Near half of a pool cleaner's valve chamber and foot, 30,000 a year. Inside, a rocking wedge shuts two suction tubes in turn.

Datum: mid-plane, on the foot's axis, 41 mm over the floor. u rises at 45°; v is square to it, upward.
- Wedge: nose radius 7.4 at u 90, 46.8 wide, with a neck behind the nose; its flanks start 10.2 from the nose's centre and stop 21.5° either side of u.
- Tubes: 30 outside, 27 bore, v ±22, ends at u 102.
- Far half: holes 3.2 across and deep at (102, 0) and (50, 39.5); inner edge recessed 1.2 wide, 1.6 deep.
- Soft disc: bore 99, turns 16.5 to 21 over the floor.
- Soft pad: hooks over a rim 106 across, 11.5 to 14 over the floor.
- Inlet plate: inner face at u 4.5, top edge at v 32.4, where it needs a stop; sprung 4 mm pip at (−1, 23.5).

Some water must enter sideways above the disc. Loads: 0.3 bar suction, 45 N wedge blows several times a second, 75 N pull per tube. Chlorinated water, sun.

The half needs true seats, glued tubes and years in the sun. ASA suits all three, and injection moulding with a slide forms seats, passages and foot in one piece with 2.5 mm walls. Only between the wedge's socket and the tube passages do they thin, to 1.1 mm at the seam.

The wedge's socket has a 7.5 mm radius, and its walls run straight for 2.5 mm before they step out to the seats at 21.5°, so the nose can't slip out sideways. Tube sockets are 30.2 mm across and 16 mm deep for solvent cement. With both halves, 75 N on π × 30 × 16 mm is 0.05 MPa.

Two 3 mm pegs set the halves to each other. A step 1.1 mm thick and 1.5 mm high along the seam carries the blows across and keeps cement off the seats.

The foot's bearing is 98 mm across, which leaves the disc 0.5 mm all round. A flange above it and the 106 mm lip below hold disc and pad. A 34 × 17 mm window lets in side water, and a 4 mm hole takes the plate's pip. The outside carries a panel with 14 shallow grooves.

The part in build123d (millimetres):

```python
"""Near valve chamber half."""

import functools
import math
from build123d import *

LEAN = 45
AXIS_Z = 41
UP_TUBE = Vector(-math.cos(math.radians(LEAN)), 0, math.sin(math.radians(LEAN)))
BODY = Plane((0, 0, AXIS_Z), x_dir=UP_TUBE, z_dir=(0, 1, 0)).location
FLOOR = Plane(BODY.inverse())  # the floor, as the body's pieces see it
WALL, DRAFT, LEAST_DRAFT = 2.5, 1, 0.6
REACH = 200  # of cuts that go right through
FLANGE_R, FLANGE_Z, FLANGE_TOP = 55, 21.5, 25
LAND_W, LAND_H = 23, 0.5  # raised on the flange's rear
FOOT_R, LIP_R, LIP_Z = 49, 53, (11.5, 14)  # the disc's bearing, and the lip over which disc and pad stretch
PIVOT_U, SEAT_ANGLE, VEE_R, VEE_CORNER, VEE_W, VEE_EDGE = 90, 21.5, 10, 6, 26.5, 3
NOSE_SOCKET = 2.5  # straight walls under the pivot
REAR_CORNER, REAR_ANGLE, REAR_EDGE = (14.5, 40.5), 20.5, 9.5
REAR = Plane((*REAR_CORNER, 0), x_dir=Vector(0, -1, 0).rotate(Axis.Z, REAR_ANGLE), z_dir=Vector(1, 0, 0).rotate(Axis.Z, REAR_ANGLE))
PEGS, PEG_D, PEG_H, PEG_BOSS_D = [(102, 0), (50, 39.5)], 3, 3, (16, 7)  # set the two halves to each other
LAP_T, LAP_H = 1.1, 1.5  # of stepped seams
PORT_X, PORT_Z, PORT_CORNERS = (-9, 25), (27.5, 44.5), (10, 5)  # side windows
PANEL_R, PANEL_U, PANEL_CORNER, PANEL_H, PANEL_RIM, PANEL_RIB_H = 5.5, 31, 3, 1.4, 1.6, 0.9
GROOVES, GROOVE_W, GROOVE_PITCH = 14, 2.3, 4.3
CATCH_AT, CATCH_D = (-1, 23.5), 4  # a hole in each side wall, for the inlet plate's pips
PLATE_U = 2
LEDGE_V = 31.5
TUBE_D = 30
TUBE_WALL = 1.5
TUBE_V = 22
TUBE_U = 102
SOCKET_L = 16
SOCKET_D = 30.2
RIB_T = 1.3


def tan(angle):
    return math.tan(math.radians(angle))


def lean(height, angle=LEAST_DRAFT):
    """How far a drafted wall leans over its height."""
    return abs(height) * tan(angle)


def turned(points):
    """The solid of revolution about z of a (radius, z) outline."""
    with BuildPart() as part:
        with BuildSketch(Plane.XZ):
            Polygon(*points, align=None)
        revolve(axis=Axis.Z)
    return part.part


def post(d, z0, z1, angle=LEAST_DRAFT):
    """A round post, d across at z0, that widens toward z1."""
    return turned([(0, z0), (d / 2, z0), (d / 2 + lean(z1 - z0, angle), z1), (0, z1)])


def blunt_wedge(radius, length, corner):
    """The valve chamber's V, with a flat tip between round corners."""
    tip = radius * tan(45 - SEAT_ANGLE / 2)
    wide = tip + (length + radius) * tan(SEAT_ANGLE)
    with BuildSketch() as sketch:
        Polygon((radius, tip), (-length, wide), (-length, -wide), (radius, -tip), align=None)
        fillet(sketch.vertices().group_by(Axis.X)[-1], corner)
    return sketch.sketch


def seats(radius):
    """The inside of the V. Straight walls run on from the round socket, so that the hammer's nose can't slip sideways out of it."""
    wall = lambda depth: radius / math.cos(math.radians(SEAT_ANGLE)) + depth * tan(SEAT_ANGLE)
    side = [(0, radius), (-NOSE_SOCKET, radius), (-NOSE_SOCKET, wall(NOSE_SOCKET)), (-REACH, wall(REACH))]
    with BuildSketch() as sketch:
        with BuildLine():
            Polyline(*side, *[(u, -v) for u, v in reversed(side)])
            ThreePointArc((0, -radius), (radius, 0), (0, radius))
        make_face()
    return sketch.sketch


@functools.cache
def vee(inset):
    """Half the valve chamber's V with its round rear wall, above z = 0; with inset, its inside."""
    side = VEE_W - inset + 0.1
    with BuildSketch() as rear:
        Polygon((inset, 0), (inset + lean(side), -side), (REACH, -side), (REACH, side), (inset + lean(side), side), align=None)
        fillet(rear.vertices().group_by(Axis.X)[1], REAR_EDGE - inset)
    with BuildPart() as part:
        extrude(Pos(PIVOT_U, 0) * (seats(VEE_R - inset) if inset else blunt_wedge(VEE_R, REACH, VEE_CORNER)), amount=VEE_W - inset)
        draft(part.faces().sort_by(Axis.Z)[1:-1], Plane.XY, LEAST_DRAFT)
        if not inset:
            fillet(part.edges().group_by(Axis.Z)[-1].sort_by(Axis.X)[1:], VEE_EDGE)
        split(bisect_by=FLOOR.offset(FLANGE_Z + 1 - inset))
        extrude(REAR.offset(-REACH) * rear.sketch, amount=2 * REACH, mode=Mode.INTERSECT)
    return part.part


@functools.cache
def passages(grown=0):
    """The ways from the two seats to the tubes, with the tubes' sockets."""
    bore, start, end = TUBE_D / 2 - TUBE_WALL + grown, REAR_CORNER[0] + 3, TUBE_U + SOCKET_L
    with BuildPart() as ways:
        with Locations(Plane.YZ), GridLocations(2 * TUBE_V, 0, 2, 1):
            add(turned([(0, start), (bore - 0.5, start), (bore, TUBE_U - 0.3), (SOCKET_D / 2, TUBE_U), (SOCKET_D / 2, end - 0.8), (SOCKET_D / 2 + 0.8, end), (0, end)]))
    return ways.part


def flange():
    """The foot, standing on the floor: flange, the disc's bearing and the lip."""
    (low, high), bore, edge = LIP_Z, FOOT_R - WALL, FLANGE_R + 1
    with BuildPart() as foot:
        add(turned([(0, FLANGE_Z), (bore, FLANGE_Z), (bore + 0.2, low), (LIP_R - 1, low), (LIP_R, low + 1), (LIP_R, high), (FOOT_R, high + 0.4), (FOOT_R, FLANGE_Z - 0.1),
                    (FLANGE_R, FLANGE_Z + 0.4), (FLANGE_R, FLANGE_TOP + 0.1), (0, FLANGE_TOP + 0.1)]))
        fillet(foot.edges().sort_by(Axis.Z)[-1], 2)
        with BuildSketch(Plane.YZ):  # the top falls away from the seam
            Polygon((0, 0), (edge, 0), (edge, FLANGE_TOP - lean(edge)), (0, FLANGE_TOP), align=None)
        extrude(amount=edge, both=True, mode=Mode.INTERSECT)
    with BuildPart() as land:
        with BuildSketch(Plane.YZ):
            top = FLANGE_TOP + LAND_H
            Polygon((0, FLANGE_Z + 1), (LAND_W / 2, FLANGE_Z + 1), (LAND_W / 2, top - lean(LAND_W / 2)), (0, top), align=None)
        extrude(amount=edge)
        Cylinder(FLANGE_R - 1, REACH, mode=Mode.INTERSECT)
    return [foot.part, land.part]


@functools.cache
def chamber_half():
    """What both halves of the valve chamber share, above z = 0."""
    with BuildSketch() as panel:
        with Locations((PIVOT_U, 0)):
            add(blunt_wedge(PANEL_R, PIVOT_U - PANEL_U, PANEL_CORNER))
        fillet(panel.vertices().group_by(Axis.X)[0], PANEL_CORNER)
    with BuildSketch() as field:
        offset(panel.sketch, -PANEL_RIM)
    with BuildSketch() as grooves:
        add(field.sketch)
        with Locations((PANEL_U + PANEL_RIM + 1 + GROOVE_W / 2 + GROOVE_PITCH * (GROOVES - 1) / 2, 0)), GridLocations(GROOVE_PITCH, 0, GROOVES, 1):
            Rectangle(GROOVE_W, REACH, mode=Mode.INTERSECT)
    with BuildSketch() as port:
        with Locations((PORT_X[0], PORT_Z[0])):
            Rectangle(PORT_X[1] - PORT_X[0], PORT_Z[1] - PORT_Z[0], align=Align.MIN)
        for x, radius in zip(PORT_X, PORT_CORNERS):
            fillet(port.vertices().filter_by_position(Axis.X, x - 0.1, x + 0.1).sort_by(Axis.Y)[-1], radius)
    with BuildPart() as room:
        add(vee(WALL))
        with BuildSketch(), Locations((PLATE_U + WALL + lean(VEE_W), LEDGE_V)):  # a ledge that stops the inlet plate
            Rectangle(RIB_T, 2 * WALL, align=Align.MIN)
        extrude(amount=VEE_W, taper=-LEAST_DRAFT, mode=Mode.SUBTRACT)
    outer, socket, start, end = TUBE_D / 2 - TUBE_WALL + WALL, SOCKET_D / 2 + WALL, REAR_CORNER[0] + 7, TUBE_U + SOCKET_L
    with BuildPart() as chamber:
        with Locations(Plane.YZ), GridLocations(2 * TUBE_V, 0, 2, 1):
            add(turned([(0, start), (outer - 0.5, start), (outer, TUBE_U - 4), (socket, TUBE_U - 1), (socket, end - 0.8), (socket - 0.8, end), (0, end)]))
        split(bisect_by=Plane.XY)
        add(vee(0))
        with Locations(FLOOR):
            add(flange())
        for at, d in zip(PEGS, PEG_BOSS_D):
            with Locations(at):
                add(post(d, PEG_H + 2, 0, DRAFT))
        extrude(Plane.XY.offset(VEE_W) * panel.sketch, amount=PANEL_H)
        extrude(Plane.XY.offset(VEE_W + PANEL_RIB_H) * field.sketch, amount=PANEL_H, mode=Mode.SUBTRACT)
        extrude(Plane.XY.offset(VEE_W) * grooves.sketch, amount=PANEL_H, mode=Mode.SUBTRACT)
        add([room.part, passages()], mode=Mode.SUBTRACT)
        extrude(FLOOR.location * Plane.XZ.offset(-REAR_EDGE).location * port.sketch, amount=FLANGE_R, dir=(0, 0, 1), mode=Mode.SUBTRACT)
        with Locations((*CATCH_AT, VEE_W)):
            Cylinder(CATCH_D / 2, 2 * WALL + 1, mode=Mode.SUBTRACT)
    return chamber.part


@functools.cache
def chamber_lap(play):
    """The inner half of the seam, above z = 0: a dry step that carries the hammer's blows and keeps the cement off its seats."""
    grown, floor, end = LAP_T + play, FLANGE_TOP + 1.5 - play, TUBE_U - 2 + play
    seam = lambda half: half.faces().filter_by(Plane.XY).group_by(Axis.Z)[0]
    with BuildPart() as inner:
        add([vee(WALL - grown), passages(grown)])
        split(bisect_by=Plane.XY)
    with BuildPart() as step:
        with BuildSketch():
            add(seam(inner.part))
            Polygon(knee(-REACH, floor), knee(end, floor), (end, REACH), align=None, mode=Mode.INTERSECT)
            if not play:
                add(Sketch(seam(chamber_half())), mode=Mode.INTERSECT)
        extrude(amount=LAP_H + play)
    return step.part


def knee(u, z):
    """The point (u, v) at a given u that lies z over the floor."""
    return u, (z - AXIS_Z) / UP_TUBE.Z - u


with BuildPart() as half:
    add(chamber_half())
    with Locations(*PEGS):
        add(turned([(0, 0), (PEG_D / 2, 0), (PEG_D / 2, 0.5 - PEG_H), (PEG_D / 2 - 0.5, -PEG_H), (0, -PEG_H)]))
    mirror(about=Plane.XY, mode=Mode.REPLACE)
    add(chamber_lap(0))

result = half.part
```
